Design the fork at the top of a motorcycle side stand's leg. Measured from the pivot axis and the middle of the fork, it straddles a 9.2 mm plate tongue that reaches 17.4 mm from the pivot, and the plate's edges stop it 12.5 mm either side of the leg's centre line. A collar with a 13.98 mm land enters from outboard; an M10 × 1.25 bolt with a 16 mm lock nut clamps it to the inboard cheek only. The leg is a steel tube, 22.2 mm outside and 15.8 mm inside, that starts 38.3 mm down and 3.8 mm outboard and leans 20 degrees outward; its top end is cut square to the fork, not to the tube. A 5 mm switch pin stands inboard, 16.5 mm down and 2.5 mm rearward. The worst load pries the cheeks with 200 N m and loads the stop with 133 N m. Yearly need: 40,000, for salty roads.

At this volume a drop forging pays, and S355 welds to the tube. The fork is 28 mm wide with 5 degrees of draft; only fitting faces are machined.

The slot is 9.7 mm, for 0.5 mm of side play, and its floor lies 20 mm from the pivot, clear of the tongue. The solid root beyond it is milled to 12.5 mm each side and takes the stops. That cut is 11.5 mm wide, more than the slot, so the cheeks' lips can't catch on the plate.

The outboard cheek bears the prying alone, so it is 15 mm thick at its boss against 10 mm inboard, and its nose is 3 mm longer. The inboard cheek has one diameter of thread.

A taper centres the tube's bore, a 15 mm spigot backs the weld, and an open groove lets it fuse the full wall. The sharp floor of the slot is the weak spot under the worst load.

CAD program (CadQuery, mm):

```python
"""Clevis.

The pivot is the Z axis, and Z = 0 is the middle of the slot. +Z is inboard, the leg runs down toward -X, and +Y is rearward.
"""

from math import cos, radians
import cadquery as cq

THREAD = 10
BORE = 14
SIDE_PLAY = 0.5
HEAD_FILLET = 0.5
TONGUE_T = 9.2
CLEVIS_W, CLEVIS_EDGE, DRAFT = 28, 2.5, 5
CHEEK = 14  # from the middle of the slot to the inboard face
OUTER_CHEEK, OUTER_NOSE = 19, 3  # the outboard cheek is thicker and so much longer, as it bears the load's prying alone
ROOT, FORK_L = 20, 24  # from the pivot to the floor of the slot, and to the neck
STOP_SIDE = 12.5  # from the middle to the milled sides of the root, which meet the stops
STOP_W = 11.5  # that cut is wider than the slot and runs along the cheeks, so that their lips can't catch on the stops
BOSS_D, BOSS_H, BOSS_STOCK = 20, 1, 1  # faced for collar and nut; the bolt gets one diameter of thread
CRANK_AT, CRANK, NECK_L = 28, 20, 11  # where the leg turns outward, by how much, and how far on the tube begins
SPIGOT_D, SPIGOT_L = 15, 9  # backs the tube's weld
BEVEL = [(-16, 64), (-4, 20), (-2, 16.6), (3, 14.6)]  # (distance down from the tube's end, diameter)
PIN_AT = (-16.5, 2.5)
PIN_D = 5
PIN_SUNK, SEAT_PLAY = 4, 0.1
TOE_AT, TOE_D = 2.5, 22.6  # where the neck's bead ends on the tube
SEAT, OUTER_SEAT = CHEEK + BOSS_H, OUTER_CHEEK + BOSS_H
SLOT = TONGUE_T + SIDE_PLAY
# z runs down the leg, x is inboard
TUBE_AT = cq.Location((-CRANK_AT, 0, 0), (0, 1, 0), -90 - CRANK) * cq.Location((0, 0, NECK_L))
TUBE_START = cq.Location((0, 0, 0), (0, 1, 0), CRANK)


def clevis_half(height, nose):
    """What one die forms of the fork: a drafted block with its boss."""
    boss = (
        cq.Workplane("XY", origin=(0, 0, height))
        .circle(BOSS_D / 2)
        .extrude(BOSS_H + BOSS_STOCK, taper=45)
    )
    kept = (
        cq.Workplane("YZ", origin=(-FORK_L, 0, 0))
        .rect(4 * CLEVIS_W, 4 * CLEVIS_W)
        .extrude(4 * CRANK_AT)
    )
    return (
        cq.Workplane("XY")
        .moveTo(nose - 2 * CRANK_AT, -CLEVIS_W / 2)
        .lineTo(nose, -CLEVIS_W / 2)
        .threePointArc((nose + CLEVIS_W / 2, 0), (nose, CLEVIS_W / 2))
        .lineTo(nose - 2 * CRANK_AT, CLEVIS_W / 2)
        .close()
        .extrude(height, taper=DRAFT)
        .faces(">Z")
        .edges()
        .fillet(CLEVIS_EDGE)
        .union(boss)
        .intersect(kept)
    )


def fork():
    return clevis_half(CHEEK, 0).union(clevis_half(OUTER_CHEEK, OUTER_NOSE).mirror("XY"))


def across_leg(along, d):
    """The section of a round d, parallel to the tube's top end and so far down from it."""
    plane = cq.Plane(TUBE_AT * cq.Location((0, 0, along)) * TUBE_START)
    return cq.Workplane(plane).ellipse(d / 2 / cos(radians(CRANK)), d / 2).val()


def neck():
    """The blend from fork to tube: forged within the bevel, weld metal outside it."""
    root = fork().faces("<X").val().outerWire()
    return cq.Workplane(obj=cq.Solid.makeLoft([root, across_leg(TOE_AT, TOE_D)]))


def bevel():
    return cq.Workplane(obj=cq.Solid.makeLoft([across_leg(*section) for section in BEVEL], True))


def spigot():
    tip = cq.Workplane(cq.Plane(TUBE_AT * cq.Location((0, 0, SPIGOT_L)))).sphere(SPIGOT_D / 2, angle1=0)
    return (
        cq.Workplane(cq.Plane(TUBE_AT))
        .workplane(offset=-NECK_L)
        .circle(SPIGOT_D / 2)
        .extrude(SPIGOT_L + NECK_L)
        .union(tip)
    )


def clevis_forging():
    return neck().intersect(bevel()).union(fork()).union(spigot())


slot = cq.Workplane("XY", origin=(-ROOT, 0, 0)).box(2 * ROOT, CLEVIS_W, SLOT, centered=(False, True, True))
stop_sides = (
    cq.Workplane("XY")
    .pushPoints([(0, -STOP_SIDE - CLEVIS_W / 2), (0, STOP_SIDE + CLEVIS_W / 2)])
    .box(4 * ROOT, CLEVIS_W, STOP_W)
)
facing = cq.Workplane("XY", origin=(0, 0, SEAT)).circle(BOSS_D / 2).extrude(BOSS_STOCK)
outer_facing = cq.Workplane("XY", origin=(0, 0, -OUTER_SEAT)).circle(BOSS_D / 2).extrude(-BOSS_STOCK)

clevis = (
    clevis_forging()
    .cut(slot)
    .cut(stop_sides)
    .cut(facing)
    .cut(outer_facing)
    .copyWorkplane(cq.Workplane("XY", origin=(0, 0, SEAT)))
    .hole(THREAD)
    .copyWorkplane(cq.Workplane("YX", origin=(0, 0, -OUTER_SEAT)))
    .cskHole(BORE, BORE + 2 * HEAD_FILLET, 90, depth=OUTER_SEAT)
    .copyWorkplane(cq.Workplane("XY", origin=(*PIN_AT, CHEEK)))
    .hole(PIN_D + SEAT_PLAY, PIN_SUNK)
)

result = clevis
```
